A sliding bar of aluminium that carries a cutting torch runs with 0.03 mm of play between fixed pads and adjustable ones; this is the adjustable one, 1,800 a year. It sits in a 7 mm bore of the guide, which ends 1.5 mm short of the bar, and is pushed from behind by an M4 set screw; from the bar to the bore's outer end there are 9 mm in the shortest place. If the nozzle is driven onto the plate, up to 75 N falls on two of them together, the bar moves at 1,400 mm/min at most, and there is dust but no lubrication.

Dry sliding on aluminium suits acetal. A short cylinder turned from black rod fills the bore and needs no keying, because it may turn freely.

The diameter is 6.95 mm, which lets it follow the screw without tilting much in its 7 mm bore. At 6 mm long it keeps 4.5 mm in the bore while it bridges the 1.5 mm gap to the bar, and in the shortest place it leaves 3 mm for the tip of the set screw.

Half of 75 N on a 38 mm² face is about 1 MPa, light for acetal. As the face wears, the screw moves the gib up again.

The end toward the set screw has a 0.5 mm chamfer. The other stays sharp-edged and gives its full face to the bar.

The part in FreeCAD (millimetres):

```python
"""Gib. A set screw pushes it up to the bar, and takes up wear."""

import FreeCAD as App
import Part
from FreeCAD import Vector

PAD_D = 7
GIB_L = 6
GIB_PLAY = 0.05
EDGE = 0.5  # chamfer of turned ends


def half_section(*points):
    """Half of a turned piece's section, as (radius, z)."""
    corners = [Vector(r, 0, z) for r, z in points]
    return Part.Face(Part.makePolygon([*corners, corners[0]]))


def slug_profile(d, length):
    """A short cylinder on z = 0, from the chamfer at its top downward."""
    return [(d / 2 - EDGE, length), (d / 2, length - EDGE), (d / 2, 0)]


GIB_PROFILE = slug_profile(PAD_D - GIB_PLAY, GIB_L)

gib = half_section((0, GIB_L), *GIB_PROFILE, (0, 0)).revolve(Vector(0, 0, 0), Vector(0, 0, 1), 360)

result = gib
Part.show(result)
```
